The axle of a tracked robot's road rollers is a steel tube, 25 outside, and each end needs an M8 thread for the screw that keeps a roller on. The tube's end is bored 21.5 H7 for 20 mm; beyond that it narrows to 21. The screw is 20 long, and its washer and a gap take up 4 of that. Screw tension and side knocks may pull the thread outward with 1 kN. The machine works down to -15 °C and is assembled at 20 °C. The tube is ground and must not be heated by welding. Ten a year.

With welding ruled out, a pressed-in plug carries the thread. I turn it from 6061 aluminium, 20 long to fill the bore, and tap it M8 right through. The screw reaches 16 mm in, two diameters, which suits aluminium.

Grip alone holds the plug, so frost decides the fit. I make it 21.56 to js6. In the H7 bore it is between 0.033 and 0.067 too large. Down to -15 °C aluminium shrinks more than steel by 11e-6 x 35 x 21.5 = 0.008, so at least 0.024 remains. By estimate that still holds about 3 kN.

The inner end starts at 21.1 and tapers up over the first millimetre, so the plug enters the bore straight before it begins to grip.

The model, in FreeCAD:

```python
"""Roller plug."""

import FreeCAD as App
import Part
from FreeCAD import Vector

ROLLER_AXLE_D = 25
ROLLER_AXLE_WALL = 2
AXLE_THREAD = (8, 19)
END_SEAT = 20
PLUG_GRIP = 0.06
ROLLER_SEAT = ROLLER_AXLE_D - 2 * ROLLER_AXLE_WALL + 0.5


def turned(profile):
    """A body of revolution about z, from (diameter, z) corners."""
    points = [Vector(d / 2, 0, z) for d, z in profile]
    half = Part.Face(Part.makePolygon(points + points[:1]))
    return half.revolve(Vector(0, 0, 0), Vector(0, 0, 1), 360)


ROLLER_PLUG = [(ROLLER_SEAT - 0.4, 0), (ROLLER_SEAT + PLUG_GRIP, 1), (ROLLER_SEAT + PLUG_GRIP, END_SEAT)]

plug = turned([(AXLE_THREAD[0], 0), *ROLLER_PLUG, (AXLE_THREAD[0], END_SEAT)])

result = plug
Part.show(result)
```
